Left half of the fuselage of a 2.9 kg hand-launched model aeroplane, 3,000 a year. The right half meets it at x 0. In mm: y forward from the wing's leading edge, z up from the belly; pairs are y/z.
- Wing: flat underside at z 211, back to y −252. Its lugs need an opening 50 wide, y −190 to −34. Ø6 cross dowels at −2/192 and −240/192.
- Motor frame: side plate x −25 to −28, z 176–204, from y 12 to a 3 mm firewall at −249/224, leaning 5°.
- Boom: Ø20, z 42, aft from y −200; former 60 wide, y −202 to −205, z 24–92.
- Tray: 3 thick, 120 wide, z 42, y −134 to 296, carrying a 550 g battery and, at y −75, a 500 g payload.
- Hatch seam: 38/183, 236/115, 264/148.
- Camera seat: z 108, y 252–288.
- Belly port: Ø44, y −75; its window, Ø50 and 1 thick, lies at z 5.5.
- Stiffener: Ø4 rod, x −56.5, z 95, y −110 to 210.
- Latch keeper: y 35.2 to 37.7, z 200–219.7; 22 wide up to z 207, 14 above.
- Hatch tongue: 30 wide, 3 thick, reaching 15 past the seam's corner at 236/115.
- Magnet for the nose plug, which caps the camera: Ø6, 3 high, y 284, top at z 108.
- Boom collar: Ø31 at y −334, Ø24 at −344, over a foam spigot 3 long.
Loads: 5 g pull-outs, 167 N of wing hold-down, belly landings.

Belly landings and 3,000 a year point to bead foam from an aluminium mould: it gives under a blow, and one shot forms skin, ribs and sockets together. With the seam on the centre plane, the bay and its slots open toward x 0 and draw out sideways.

The side wall is 4 mm and the belly 5 mm, since the belly meets the ground. Ahead of y 312 the nose is solid, because it stops the battery's weight in a bad landing. About 10 mm of foam stays under the wing's seat, where the hold-down force presses, but only 7 mm over the motor frame's side plate.

A rib along the wall holds the tray's edge in a groove 3 mm deep, so battery and payload loads spread over the tray's whole length. A thick boss surrounds the front dowel. The dowel holes widen outward from 6.1 mm, to release from the mould.

The ribs, the finger recess and the side plate's channel have 1.5° of draft, the edges of the hatch opening and camera seat 0.5°. The slots for tray, former and firewall have none. The tray's groove is only 3 mm deep, but the former's slot runs 30 mm deep and the firewall's 35 mm, the likeliest to scuff as it leaves the mould. Both must get 0.5° on each face: that opens them by 0.3 mm a side at the seam, which glue fills, and they stay tight at their outer ends, where they hold the plywood square. Edges of openings lean 5° where the mould's halves shut on each other, so that they close without scraping.

The part in FreeCAD (millimetres):

```python
"""Left pod shell."""

import math
import FreeCAD as App
import Part
from FreeCAD import Vector

FOAM_DRAFT = 1.5
SHUT_OFF = 5  # the lean of an opening's edges, where the mould's halves shut on each other
GLUE = 0.1  # room for glue round an inlaid piece
PLY = 3
WING_Z = 211  # the flat underside
SADDLE_OPENING = (-190, -34)
POD_ROWS = [(338, 63, 69, 2.5, 66, 2, 2), (336, 54, 78, 11, 66, 2, 2), (330, 43, 91, 21, 67, 2.1, 2), (318, 31, 106, 32, 68, 2.2, 2.1), (294, 18, 128, 45, 72, 2.4, 2.2),
            (260, 8, 150, 56, 77, 2.6, 2.3), (220, 2, 170, 63, 83, 2.8, 2.4), (150, 0, 197, 69, 92, 3, 2.5), (60, 0, 217, 70, 98, 3.1, 2.5),
            (0, 0, 224, 68, 100, 3.1, 2.4), (-100, 1, 244, 63, 98, 3, 2.5), (-190, 8, 240, 54, 88, 2.7, 2.5), (-230, 12, 220, 48, 78, 2.5, 2.4),
            (-260, 16, 176, 43, 66, 2.4, 2.1), (-285, 20, 114, 37, 54, 2.2, 2), (-305, 22, 80, 30, 46, 2.1, 2), (-322, 24, 64, 22, 43, 2, 2), (-334, 26.5, 57.5, 15.5, 42, 2, 2)]
MOTOR_Z, HUMP_END = 227, -278
HUMP_ROWS = [(-202, 200, 224, 3, 217, 2, 2), (-206, 188, 232, 12, 217, 2.2, 2), (-215, 174, 243, 24, 218, 2.4, 2), (-229, 158, 256, 35, 221, 2.5, 2),
             (-246, 150, 266, 42, 224, 2.4, 2), (-262, 164, 270, 44, 226, 2.2, 2), (HUMP_END, 185, 269, 42, MOTOR_Z, 2, 2)]
POD_WALL, BELLY_WALL, BAY_Y, HUMP_HOLLOW_Y = 4, 5, (-298, 312), (-274, -206)  # the bay and the hump's hollow follow the skin between these ends
ROOF_Z, SEAT_WALL, BULKHEAD, BOOM_SEAT = 201, 6, 7, (-274, 57)  # foam left under the saddle and the camera seat, behind the former, and round the boom (y, z)
NOSE_BED_Y, NOSE_ROOF = 262, (320, 96)  # solid foam lies under the battery's front and slopes down over it: the nose takes the blow of a landing
HUMP_INLET = (8, 241, 250)  # air for the motor: width, floor, roof
OUTLET_D, OUTLET_Z = 7, 144  # on the seam under the hump: it lets the bay's air out
HATCH_REAR, HATCH_CORNER, HATCH_FRONT = (38, 183), (236, 115), (264, 148)  # y, z of the seam
HATCH_LUG_X = 46
HATCH_LUG_AT = 26
HATCH_LUG = (14, 28, 10)
PLUG_Y, PLUG_Z = 288, 108  # the camera seat in the nose
CAMERA_Y, CAMERA_Z, CAMERA_POST, CAMERA_LEAD = 263, 124, (18, 17), 6  # the camera looks ahead from a post on that seat
MAGNET, MAGNET_Y = (6, 3), 284
INLET_AT, INLET_SIZE = (238, 54), (24, 7)
GRIP_AT, GRIP_SIZE, GRIP_X = (128, 140), (76, 9), 59
TONGUE, TONGUE_OUT, LIP_Y = (30, 47), 15, 228  # the tongue hooks into the lip at the front of the opening
DOWEL_D = 6
DOWEL_Y = (-2, -240)
DOWEL_Z = 192
CHANNEL_X, CHANNEL_Y, CHANNEL_Z = 28, 12, (176, 204)  # under the saddle
FIREWALL_DEPTH, FIREWALL_D, FIREWALL_FOOT = 29, 70, -40  # its front face ahead of the hump's end; its foot from the motor's axis
THRUST_TILT = 5  # brings the thrust line nearer to the balance point
WELL_D = 58
NUT_ROOM = (58, 14)
TRAY_Z = 42
TRAY_EDGE = [(33, 296), (48, 254), (55, 216), (60, 150), (60, 30), (54, -100), (50, -134)]  # x, y
TRAY_LEDGE = 3  # a rib round the tray's edge holds it in a groove this deep, between lips this thick
LEDGE_X, LEDGE_Y, LEDGE_Z = 54, (-114, 214), (89.5, 100.5)  # a rib along each wall carries the stiffener
FORMER_Y, FORMER_W, FORMER_Z = -202, 60, (24, 92)
STIFFENER_D, STIFFENER_X, STIFFENER_Z, STIFFENER_Y = 4, 56.5, 95, (-110, 210)
PAYLOAD_Y, PORT_D, WINDOW, WINDOW_Z = -75, 44, (50, 1), 5.5  # the payload lies on the balance point, over a glazed port in the belly
BOOM_D = 20
BOOM_Z = 42
FRONT_COLLAR = (10, 24, 31, 3, 3)
COLLAR_WALL = 1.5
LATCH_AT = (0, 53, 218.5)
LATCH_ROOM = (9, 25, 10)
BOLT_NOSE = (5, 6, 7.5)
KEEPER_W, KEEPER_Z, KEEPER_T, KEEPER_SLOT = (22, 14), (200, 207, 219.7), 2.5, 9  # foot and neck; foot, shoulders and top, which reaches the skin

X_AXIS, Y_AXIS = Vector(1, 0, 0), Vector(0, 1, 0)


def tan(degrees):
    return math.tan(math.radians(degrees))


def rectangle(u0, u1, v0, v1):
    return [(u0, v0), (u1, v0), (u1, v1), (u0, v1)]


def both_sides(edge):
    """A closed outline from its right half."""
    return [*edge, *((-u, v) for u, v in reversed(edge))]


def plane_at(origin, x_dir, z_dir):
    """The placement of a plane with this x direction and normal."""
    return App.Placement(Vector(origin), App.Rotation(x_dir, z_dir.cross(x_dir), z_dir, "ZXY"))


def widened(outline, amount):
    """A counter-clockwise polygon with its edges moved outward."""
    out = []
    for (u0, v0), (u, v), (u1, v1) in zip([outline[-1], *outline], outline, [*outline[1:], outline[0]]):
        a, b = math.hypot(u - u0, v - v0), math.hypot(u1 - u, v1 - v)
        p, q = ((v - v0) / a, (u0 - u) / a), ((v1 - v) / b, (u - u1) / b)
        k = amount / (1 + p[0] * q[0] + p[1] * q[1])
        out.append((u + k * (p[0] + q[0]), v + k * (p[1] + q[1])))
    return out


def polygon(plane, outline, height=0):
    points = [plane.multVec(Vector(u, v, height)) for u, v in outline]
    return Part.makePolygon([*points, points[0]])


def prism(plane, outline, depth, draft=0.0):
    """A polygon pushed along the plane's normal, or against it if depth is negative. Draft widens it on the way."""
    if sum(a[0] * b[1] - a[1] * b[0] for a, b in zip(outline, [*outline[1:], outline[0]])) < 0:
        outline = outline[::-1]
    foot = polygon(plane, outline)
    if draft:
        return Part.makeLoft([foot, polygon(plane, widened(outline, abs(depth) * tan(draft)), depth)], True, True)
    return Part.Face(foot).extrude(plane.Rotation.multVec(Vector(0, 0, depth)))


def round_bar(start, end, d, end_d=None):
    """A cylinder or cone from point to point."""
    start = Vector(start)
    way = Vector(end) - start
    if end_d:
        return Part.makeCone(d / 2, end_d / 2, way.Length, start, way)
    return Part.makeCylinder(d / 2, way.Length, start, way)


def oval(plane, size, depth):
    """A drafted slot with round ends, widening along the plane's normal."""
    reach = (size[0] - size[1]) / 2
    rings = []
    for height in (0, depth):
        r = size[1] / 2 + height * tan(FOAM_DRAFT)
        a, b, c, d, e, f = (plane.multVec(Vector(u, v, height)) for u, v in
                            ((-reach, -r), (reach, -r), (reach + r, 0), (reach, r), (-reach, r), (-reach - r, 0)))
        rings.append(Part.Wire([Part.makeLine(a, b), Part.Arc(b, c, d).toShape(), Part.makeLine(d, e), Part.Arc(e, f, a).toShape()]))
    return Part.makeLoft(rings, True, True)


def evenly(rows, count):
    """Rows at even steps, on curves that pass through the given ones and never overshoot them."""
    steps = [math.hypot(b[0] - a[0], max(abs(v - u) for u, v in zip(a[1:4], b[1:4]))) for a, b in zip(rows, rows[1:])]
    rates = [[(v - u) / h for u, v in zip(a, b)] for a, b, h in zip(rows, rows[1:], steps)]
    slopes = [rates[0], *([2 * p * q / (p + q) if p * q > 0 else 0 for p, q in zip(a, b)] for a, b in zip(rates, rates[1:])), rates[-1]]
    out = []
    for i in range(count):
        s, k = i * sum(steps) / (count - 1), 0
        while k < len(steps) - 1 and s > steps[k]:
            s, k = s - steps[k], k + 1
        t, h = s / steps[k], steps[k]
        out.append([(1 + 2 * t) * (1 - t) ** 2 * a + t * (1 - t) ** 2 * h * p + t * t * (3 - 2 * t) * b + t * t * (t - 1) * h * q
                    for a, b, p, q in zip(rows[k], rows[k + 1], slopes[k], slopes[k + 1])])
    return out


def spline(points, start, end):
    """A cubic spline that passes the points at the parameters 0, 1, 2 and so on, with these derivatives at its ends."""
    last = len(points) - 1
    steps = [(points[0] + start * (1 / 3), 0.0)]
    for i in range(1, last):
        before, after = 3 if i == 1 else 2, 3 if i == last - 1 else 2
        here = 7 if i in (1, last - 1) else 8
        offset, ratio = steps[-1]
        pivot = here - before * ratio
        steps.append(((points[i] * 12 - offset * before) * (1 / pivot), after / pivot))
    poles = [points[-1], points[-1] - end * (1 / 3)]
    for offset, ratio in reversed(steps):
        poles.append(offset - poles[-1] * ratio)
    poles.append(points[0])
    curve = Part.BSplineCurve()
    curve.buildFromPolesMultsKnots(poles[::-1], [4, *[1] * (last - 1), 4], [float(i) for i in range(last + 1)], False, 3)
    return curve.toShape()


def flank(y, bottom, top, half, widest, below, above):
    """The right side of a cross-section, from keel to crown. It leaves the centre seam at the draft angle."""
    fine, lean = [], tan(FOAM_DRAFT)
    for k in range(401):
        turn = math.pi * (k / 400 - 0.5)
        high, power = (top - widest, above) if turn > 0 else (bottom - widest, below)
        x = half * math.cos(turn) ** (2 / power) if 0 < k < 400 else 0
        fine.append(Vector(x, y, widest + (high - math.copysign(lean * x, high)) * abs(math.sin(turn)) ** (2 / power)))
    run = [0.0]
    for a, b in zip(fine, fine[1:]):
        run.append(run[-1] + (b - a).Length)
    points, i = [fine[0]], 0
    for k in range(1, 16):
        s = run[-1] * k / 16
        while run[i + 1] <= s:
            i += 1
        points.append(fine[i] + (fine[i + 1] - fine[i]) * ((s - run[i]) / (run[i + 1] - run[i])))
    points.append(fine[-1])
    start, end = (Vector(way, 0, lean).normalize() * (run[-1] / 16) for way in (1, -1))
    return spline(points, start, end)


def streamlined(rows, count):
    """The right half of a smooth body along Y through its rows."""
    sections = []
    for row in evenly(rows, count):
        right = flank(*row)
        sections.append(Part.Wire([right, Part.makeLine(right.Vertexes[1].Point, right.Vertexes[0].Point)]))
    body = Part.makeLoft(sections, True, False, False, 8)
    seam, *others = sorted(body.Faces, key=lambda face: face.CenterOfMass.x)
    flat = Part.makeFace([seam.OuterWire], "Part::FaceMakerBullseye")
    if flat.normalAt(0, 0).x > 0:
        flat.reverse()
    return Part.Solid(Part.Shell([flat, *others]))


def side_view(x):
    """The plane for outlines in (y, z)."""
    return plane_at((x, 0, 0), Y_AXIS, X_AXIS)


def plan_view(z):
    return App.Placement(Vector(0, 0, z), App.Rotation())


SEAM_WAY = Vector(0, *(b - a for a, b in zip(HATCH_REAR, HATCH_CORNER))).normalize()
SEAM_PLANE = plane_at((0, *HATCH_CORNER), X_AXIS, X_AXIS.cross(SEAM_WAY))  # Y runs down the hatch's seam
TONGUE_PLANE = App.Placement(SEAM_PLANE.multVec(Vector(0, TONGUE_OUT - TONGUE[1] / 2, -PLY + 1)), SEAM_PLANE.Rotation)
HATCH_PEAK = tuple(a + 2 * (b - a) for a, b in zip(HATCH_CORNER, HATCH_FRONT))
HATCH_OUTLINE = [(HATCH_REAR[0], 240), HATCH_REAR, HATCH_CORNER, HATCH_PEAK, (HATCH_PEAK[0], 240)]
PLUG_BACK = 252
PLUG_WAY = Vector(0, *(b - a for a, b in zip(HATCH_CORNER, HATCH_FRONT))).normalize()  # the nose plug draws out along the hatch's front seam
PLUG_OUTLINE = [(PLUG_BACK, 160), (PLUG_BACK, PLUG_Z), (PLUG_Y, PLUG_Z), (PLUG_Y + (160 - PLUG_Z) * PLUG_WAY.y / PLUG_WAY.z, 160)]


def side_cut(outline, draft=0.5):
    """A cut across the right shell that opens outward."""
    return prism(side_view(-1), outline, 72, draft)


def spigot(collar, y, way):
    """The right half of the foam cone that a boom collar caps."""
    length, small, large, _, reach = collar
    mouth = large - 2 * COLLAR_WALL - GLUE
    cone = round_bar((0, y, BOOM_Z), (0, y + way * reach, BOOM_Z), mouth, mouth - (large - small) * reach / length)
    return cone.common(Part.makeBox(large, 2 * large, 2 * large, Vector(0, y - large, BOOM_Z - large)))


def pod_outside():
    """The right half as it is seen: skin, saddle, hump, hatch opening, camera seat and side details."""
    pod = streamlined(POD_ROWS, 64)
    pod = pod.cut(side_cut([(0.4, 260), (0.4, WING_Z + 6), (-6, WING_Z + 2), (-20, WING_Z + 0.3), (-270, WING_Z + 0.3), (-270, 260)]))
    pod = pod.fuse(streamlined(HUMP_ROWS, 16))
    pod = pod.fuse(spigot(FRONT_COLLAR, POD_ROWS[-1][0], -1))
    pod = pod.cut(side_cut(HATCH_OUTLINE))
    pod = pod.cut(side_cut(PLUG_OUTLINE))
    w, l = (size / 2 for size in CAMERA_POST)
    pod = pod.fuse(prism(side_view(0), rectangle(CAMERA_Y + 1.5 - l, CAMERA_Y + 1.5 + l, PLUG_Z - 2, CAMERA_Z), w, -0.5)).removeSplitter()
    pod = pod.cut(oval(plane_at((GRIP_X, *GRIP_AT), SEAM_WAY, X_AXIS), GRIP_SIZE, 15))
    pod = pod.cut(oval(plane_at((20, *INLET_AT), Y_AXIS, X_AXIS), INLET_SIZE, 45))
    for y in DOWEL_Y:
        pod = pod.cut(round_bar((CHANNEL_X - 2, y, DOWEL_Z), (70, y, DOWEL_Z), DOWEL_D + GLUE, DOWEL_D + 1))
    return pod


def firewall_outline(grow=0.0):
    r, half = FIREWALL_D / 2 + grow, CHANNEL_X + grow
    shoulder = -math.sqrt(r * r - half * half)
    start, end = Vector(half, shoulder, 0), Vector(-half, shoulder, 0)
    arc = Part.Arc(start, Vector(0, r, 0), end).toShape()
    foot = Part.makePolygon([end, Vector(-half, FIREWALL_FOOT - grow, 0), Vector(half, FIREWALL_FOOT - grow, 0), start])
    return Part.Face(Part.Wire([arc, *foot.Edges]))


MOTOR_WAY = Vector(0, -1, tan(THRUST_TILT)).normalize()
FIREWALL_PLANE = plane_at(Vector(0, HUMP_END, MOTOR_Z) - MOTOR_WAY * FIREWALL_DEPTH, X_AXIS, MOTOR_WAY)  # its front face


def on_firewall(z, behind=0.0):
    """(y, z) of the firewall's front face at that height."""
    return FIREWALL_PLANE.Base.y + (z - FIREWALL_PLANE.Base.z) * tan(THRUST_TILT) - behind, z


def inner_rows(outer, count, rear, front):
    """A body's rows between two stations, set in by the pod's wall"""
    rows = evenly(outer, count)
    inset = lambda wall, a, b, k: wall * math.hypot(1, (b[k] - a[k]) / (b[0] - a[0]))
    return [(y, bottom + inset(BELLY_WALL, a, b, 1), top - inset(POD_WALL, a, b, 2), half - inset(POD_WALL, a, b, 3), *rest)
            for a, (y, bottom, top, half, *rest), b in zip(rows, rows[1:], rows[2:]) if rear < y < front]


def tray_ledge():
    """The rib along the right wall that takes the tray's groove"""
    length = (TRAY_EDGE[-1][1] + TRAY_LEDGE, TRAY_EDGE[0][1] - TRAY_LEDGE)
    ledge = prism(side_view(20), rectangle(*length, TRAY_Z - TRAY_LEDGE + 0.5, TRAY_Z + PLY + TRAY_LEDGE - 0.5), 55, FOAM_DRAFT)
    return ledge.cut(prism(plan_view(0), both_sides([(x - TRAY_LEDGE, y) for x, y in TRAY_EDGE]), 2 * TRAY_Z))


def hollow_half(rows, count):
    """The room that the rows enclose in the right shell. It reaches past the seam"""
    return streamlined([(*row[:3], row[3] + 1, *row[4:]) for row in rows], count).translated(Vector(-1, 0, 0))


def stays(outline, draft=FOAM_DRAFT):
    """Foam that stays in the right shell, from the seam to the wall"""
    return prism(side_view(-2), outline, 75, draft)


def hump_hollow():
    """It lies over the doublers, and leaves a rib round the firewall"""
    floor, rib = CHANNEL_Z[1] - 2, (-POD_WALL, PLY + POD_WALL)
    room = hollow_half(inner_rows(HUMP_ROWS, 24, *HUMP_HOLLOW_Y), 14)
    return room.cut(stays([(-300, 100), (-190, 100), (-190, floor), on_firewall(floor, rib[0]), on_firewall(280, rib[0]), on_firewall(280, rib[1]), on_firewall(floor, rib[1]), (-300, floor)]))


def bay():
    """The right half of the bay, less the foam that stays in it"""
    l, pad, floor = HATCH_LUG[1] / 2 + 4, WINDOW[0] / 2 + 3, CHANNEL_Z[0] - POD_WALL - 1
    room = hollow_half(inner_rows(POD_ROWS, 64, *BAY_Y), 52)
    for foam in (stays([(POD_WALL + 1, 260), (POD_WALL + 1, ROOF_Z), (FORMER_Y, ROOF_Z), (FORMER_Y, floor), (-320, floor), (-320, 260)]),
                 stays(rectangle(HATCH_REAR[0] - KEEPER_T - 2 * POD_WALL, HATCH_REAR[0] + 1, KEEPER_Z[0] - POD_WALL, 260), SHUT_OFF),
                 stays([(LIP_Y, PLUG_Z - SEAT_WALL), NOSE_ROOF, (NOSE_ROOF[0], 180), (LIP_Y, 180)], SHUT_OFF),
                 stays(rectangle(NOSE_BED_Y, NOSE_ROOF[0], 0, TRAY_Z - 1.5)),
                 stays(rectangle(FORMER_Y - BULKHEAD, FORMER_Y - 0.5, 0, FORMER_Z[1] + 4)),
                 stays(rectangle(-320, BOOM_SEAT[0], 0, BOOM_SEAT[1])),
                 stays(rectangle(PAYLOAD_Y - pad, PAYLOAD_Y + pad, -5, WINDOW_Z + 2)),
                 prism(side_view(LEDGE_X), rectangle(*LEDGE_Y, *LEDGE_Z), 20, FOAM_DRAFT),
                 tray_ledge(),
                 prism(plane_at(Vector(HATCH_LUG_X, *HATCH_REAR) + SEAM_WAY * HATCH_LUG_AT, SEAM_WAY, X_AXIS), rectangle(-l, l, -6, 30), 22, SHUT_OFF),
                 round_bar((CHANNEL_X, DOWEL_Y[0], DOWEL_Z), (70, DOWEL_Y[0], DOWEL_Z), 20, 22),
                 oval(plane_at((GRIP_X - POD_WALL, *GRIP_AT), SEAM_WAY, X_AXIS), [size + 2 * POD_WALL for size in GRIP_SIZE], 14)):
        room = room.cut(foam)
    return room


def pod_bores():
    """The round openings on the seam, from the inside out: motor well, air outlet, boom socket, belly port, camera lead and magnet"""
    upright = lambda y, z0, z1, d: ((0, y, z0), (0, y, z1), d)
    front = FIREWALL_PLANE.Base
    return [(front - MOTOR_WAY * NUT_ROOM[1], front + MOTOR_WAY * (FIREWALL_DEPTH + 5), WELL_D),
            ((0, front.y, OUTLET_Z), (0, HUMP_END, OUTLET_Z), OUTLET_D),
            ((0, FORMER_Y - 1, BOOM_Z), (0, POD_ROWS[-1][0] - FRONT_COLLAR[0], BOOM_Z), BOOM_D + GLUE),
            upright(PAYLOAD_Y, WINDOW_Z + 1, -2, PORT_D),
            upright(CAMERA_Y, NOSE_ROOF[1] - 2, CAMERA_Z + 1, CAMERA_LEAD),
            upright(MAGNET_Y, PLUG_Z - MAGNET[1], PLUG_Z + 1, MAGNET[0] + GLUE)]


def pod_room():
    """All that is moulded into a shell from its seam: bay, channels, slots and sockets"""
    inward = lambda x, outline, draft=FOAM_DRAFT: prism(side_view(x), outline, -x - 1, draft)
    low, high, face = CHANNEL_Z[0] - GLUE, CHANNEL_Z[1] + GLUE, HATCH_REAR[0] - 0.3 - KEEPER_T
    parts = [hump_hollow(),
             inward(CHANNEL_X, [on_firewall(low, 1), (CHANNEL_Y + GLUE, low), (CHANNEL_Y + GLUE, high), on_firewall(high, 1)]),
             inward(CHANNEL_X - PLY, rectangle(*SADDLE_OPENING, ROOF_Z + 2, WING_Z + 4), SHUT_OFF)]
    firewall = firewall_outline(GLUE)
    firewall.Placement = App.Placement(FIREWALL_PLANE.Base - MOTOR_WAY * GLUE, FIREWALL_PLANE.Rotation)
    parts.append(firewall.extrude(MOTOR_WAY * (PLY + GLUE)))
    parts.append(inward(HUMP_INLET[0] / 2, rectangle(FIREWALL_PLANE.Base.y + NUT_ROOM[1] - 4, HUMP_ROWS[0][0], *HUMP_INLET[1:]), SHUT_OFF))
    parts.append(prism(plan_view(TRAY_Z), both_sides([(x + 0.2, y + math.copysign(0.2, y)) for x, y in TRAY_EDGE]), PLY + 2 * GLUE))
    parts.append(inward(FORMER_W / 2 + GLUE, rectangle(FORMER_Y - PLY, FORMER_Y + 1, FORMER_Z[0] - GLUE, FORMER_Z[1] + GLUE), 0))
    for bore in pod_bores():
        parts.append(round_bar(*bore))
    parts.append(round_bar((0, PAYLOAD_Y, WINDOW_Z), (0, PAYLOAD_Y, WINDOW_Z + 8), WINDOW[0] + 4 * GLUE))
    r = STIFFENER_D / 2 + GLUE
    parts.append(inward(STIFFENER_X + STIFFENER_D / 2, rectangle(STIFFENER_Y[0] - 0.5, STIFFENER_Y[1] + 0.5, STIFFENER_Z - r, STIFFENER_Z + r), 0.5))
    for width, top in zip(KEEPER_W, (KEEPER_Z[1] + GLUE, KEEPER_Z[2] - 2)):  # the keeper is glued against a square back; the floor falls away under its gate
        keeper = inward(width / 2 + GLUE, rectangle(face - 1, HATCH_REAR[0] + 4, KEEPER_Z[0], top), SHUT_OFF)
        parts.append(keeper.common(Part.makeBox(50, 50, 50, Vector(-5, face, KEEPER_Z[0] - 10))))
    parts.append(inward(KEEPER_W[1] / 2 + GLUE, rectangle(face, HATCH_REAR[0] + 4, KEEPER_Z[2] - 2, KEEPER_Z[2] + 3), SHUT_OFF))
    parts.append(inward(KEEPER_SLOT / 2, rectangle(face - 3, HATCH_REAR[0], LATCH_AT[2] - LATCH_ROOM[2] - 1, LATCH_AT[2] - LATCH_ROOM[2] + BOLT_NOSE[2] + 0.5)))
    slot = [TONGUE_PLANE.multVec(Vector(0, *corner)) for corner in rectangle(-TONGUE[1] / 2, TONGUE[1] / 2 + 4, -0.5, PLY + 0.2)]
    parts.append(inward(TONGUE[0] / 2 + 0.3, [(p.y, p.z) for p in slot], SHUT_OFF))
    room = bay()
    for part in parts:
        room = room.fuse(part)
    return room


def make_right_pod_shell():
    return pod_outside().cut(pod_room()).removeSplitter()


shape = make_right_pod_shell()

result = shape.mirror(Vector(0, 0, 0), X_AXIS)
Part.show(result)
```
